This part carries the thermostat and terminals inside an immersion heater's box, and keeps the box on the heater's plug while its cover is off. Take z along the plug's axis, x toward the fixed half of the box.

- Plug: a 49 mm journal at z 30.2–33.5. The part must turn on it. A ridge on the plug, inside the fixed half's collar, keeps that half from sliding off along z as long as it cannot move sideways.
- Thermostat: 48 × 36 mm, front face at z 113, two M4 threads at x 10, y ±14. Its 6 mm spindle, at x 10, y 0, points forward; the unit goes in sideways.
- Fixed half: two posts end at x 33, at y 19, z 42 and 70, for 2.9 mm screws.
- Terminal block: faces −x, two M3 screws at y −17, z 44 and 82.
- An M4 earth screw needs a clean metal contact.
- The box's wall is at x 40.5.
- The spindle may be pushed with 100 N.
- Dry, warm air; 10,000 a year.

Earth contact and stiffness point to sheet steel. I choose galvanised DX51D, 2 mm thick, pierced, tapped and blanked in a progressive die, then bent twice the same way into a U.

The foot is a ring with a 49.6 mm bore, 0.3 mm clear of the journal all round, so it turns but cannot leave sideways. The leg, 50 mm wide, lies against the posts at x 31–33. The top shelf bolts to the thermostat's face. Its 6.6 mm slot is open at the end, so the spindle slides in from the side.

The M3 holes for the block are tapped in the plain sheet: its 2 mm give four turns, enough for a light terminal block. Collars for 3.3 mm of thread cannot be drawn from it: 5 mm across round a 2.5 mm tapping hole, each would hold 49 mm³ of steel, and the 5 mm disc of sheet it comes from has only 39 mm³. The earth screw passes a 4.5 mm hole at z 79, y 14, clear of the block.

A 100 N push acts 22 mm from the leg's middle: 2,200 Nmm. Less two holes, 42.5 mm of width remains, and the stress is 78 MPa. The tensile strength is at least 270 MPa; no least yield point is set for this grade, but such sheet seldom yields below 140 MPa, so the leg springs back.

The part in CadQuery (millimetres):

```python
"""Bracket. A ring round the plug, a leg for the terminals, and a forked shelf for the control."""

import math

import cadquery as cq

NECK_END = 30.2
JOURNAL_D = 49
GAP = 0.3
POSTS = [(42, 19), (70, 19)]
KNOB_X = 10
CONTROL_FACE = 113
CONTROL_SCREWS = [(KNOB_X, 14), (KNOB_X, -14)]  # M4, 28 apart
BRACKET_T, BRACKET_W, LEG_X, M4_HOLE, POST_HOLE, SPINDLE_SLOT, SHELF_END = 2, 50, 31, 4.5, 3.4, 6.6, 4
FOOT_Z, FOOT_D, FOOT_BORE, FOOT_KNEE = NECK_END + GAP, 60, JOURNAL_D + 2 * GAP, 12  # a ring that keeps the open box on the plug
BLOCK_AT = (63, -17)
BLOCK_FIXING = 38
BLOCK_SCREWS = [(BLOCK_AT[0] + side * BLOCK_FIXING / 2, BLOCK_AT[1]) for side in (1, -1)]  # M3, tapped in the plain sheet
EARTH_AT = (79, 14)
BEND_X = LEG_X - BRACKET_T  # where foot and shelf leave their bends
FOOT = [(BEND_X, BRACKET_W / 2, 0), (BEND_X - 3, BRACKET_W / 2, 2), (FOOT_KNEE, FOOT_D / 2, 8), (-FOOT_D / 2, FOOT_D / 2, FOOT_D / 2 - 0.5)]
SHELF = [(BEND_X, BRACKET_W / 2, 0), (SHELF_END, BRACKET_W / 2, 4), (SHELF_END, SPINDLE_SLOT / 2, 1), (KNOB_X + SPINDLE_SLOT / 2, SPINDLE_SLOT / 2, 3)]
ON_LEG = cq.Plane(origin=(LEG_X, 0, 0), xDir=(0, 0, 1), normal=(-1, 0, 0))


def rounded(corners):
    """A face from its corners (x, y, radius)."""
    points = [corner[:2] for corner in corners]
    face = cq.Sketch().polygon(points + points[:1])
    for x, y, radius in corners:
        if radius:
            face = face.reset().vertices(cq.selectors.NearestToPointSelector((x, y, 0))).fillet(radius)
    return face.reset()


def both_sides(corners):
    return corners + [(x, -y, radius) for x, y, radius in reversed(corners)]


top = CONTROL_FACE + BRACKET_T
outer_r, inner_r = 2 * BRACKET_T, BRACKET_T
low, high = FOOT_Z + outer_r, top - outer_r  # centres of the bends
diagonal = math.sqrt(0.5)

leg = (
    cq.Workplane("XZ")
    .moveTo(BEND_X, FOOT_Z)
    .threePointArc((BEND_X + outer_r * diagonal, low - outer_r * diagonal), (BEND_X + outer_r, low))
    .lineTo(BEND_X + outer_r, high)
    .threePointArc((BEND_X + outer_r * diagonal, high + outer_r * diagonal), (BEND_X, top))
    .lineTo(BEND_X, CONTROL_FACE)
    .threePointArc((BEND_X + inner_r * diagonal, high + inner_r * diagonal), (LEG_X, high))
    .lineTo(LEG_X, low)
    .threePointArc((BEND_X + inner_r * diagonal, low - inner_r * diagonal), (BEND_X, FOOT_Z + BRACKET_T))
    .close()
    .extrude(BRACKET_W / 2, both=True)
)
foot = (
    cq.Workplane("XY", origin=(0, 0, FOOT_Z))
    .placeSketch(rounded(both_sides(FOOT)).circle(FOOT_BORE / 2, mode="s"))
    .extrude(BRACKET_T)
)
shelf = (
    cq.Workplane("XY", origin=(0, 0, CONTROL_FACE))
    .placeSketch(rounded(both_sides(SHELF)).push(CONTROL_SCREWS).circle(M4_HOLE / 2, mode="s"))
    .extrude(BRACKET_T)
)

bracket = (
    leg.union(foot)
    .union(shelf)
    .copyWorkplane(cq.Workplane(ON_LEG))
    .pushPoints(BLOCK_SCREWS)
    .hole(3, BRACKET_T)
    .pushPoints([EARTH_AT])
    .hole(M4_HOLE, BRACKET_T)
    .pushPoints(POSTS)
    .hole(POST_HOLE, BRACKET_T)
)

result = bracket
```
